Each end of our wafer-carrier rack is a welded frame of two posts joined at four levels. I want one crosspiece that serves all four.

The posts are 38 mm square 304 tube with a 1.5 mm wall, and their facing sides are 484 mm apart. The top crosspiece finishes flush with the 1.5 mm caps on the posts' upper ends. The lowest sits on the foot plates, level with the posts' lower ends. Each plate reaches 62 mm inward from the post's face and has a 10 mm drain opening, centred 15 mm from that face on the crosspiece's centre line.

The upper three stop a full carrier, 9 kg, that is knocked off its pins; take 88 N at mid-length. Liquid from weld cleaning must not stay in the frame, even on a floor that is slightly out of level. The room is at 20 to 25 °C, and everything is wiped with isopropanol. We build 60 pairs of racks a year with 16 crosspieces each, so 960.

The posts decide the section. I use the same 38 × 38 × 1.5 mm tube in 304, so the sides lie flush with the posts and the lowest rail rests flat on the foot plates. Strength doesn't decide it: a leaning carrier gives 88 × 484/4 = 10,600 N·mm, and over a section modulus of about 2,500 mm³ that is only some 4 MPa.

The tube is sawn square to 484 mm, so both ends butt against the posts without shaping.

Once welded, the posts' walls close both ends. A 6 mm hole through one wall, 15 mm from each end, vents the tube during welding and drains it afterwards. With a hole at each end, liquid finds a way out whichever end is lower. On the lowest rail the holes stand over the 10 mm openings of the foot plates, with 2 mm to spare all round. All four levels get the same holes, turned to the floor, so there is only one piece to saw and drill.

The model, in build123d:

```python
"""Side rail, modelled standing on one sawn end at z = 0. In the rack it lies level, with the drilled +X wall to the floor."""

from build123d import *

DEPTH = 560
TUBE, TUBE_WALL, TUBE_R = 38, 1.5, 3
DRAIN_D, DRAIN_END = 6, 15  # each tube vents and drains at both ends
SIDE_L = DEPTH - 2 * TUBE
length = SIDE_L
length = length
hole = DRAIN_D
places = [DRAIN_END, length - DRAIN_END]

with BuildPart() as part:
    with BuildSketch():
        RectangleRounded(TUBE, TUBE, TUBE_R)
        offset(amount=-TUBE_WALL, mode=Mode.SUBTRACT)
    extrude(amount=length)
    for z in places:
        with Locations(Location((TUBE / 2, 0, z), (0, 90, 0))):
            Hole(hole / 2, 2 * TUBE_WALL)

result = part.part
```
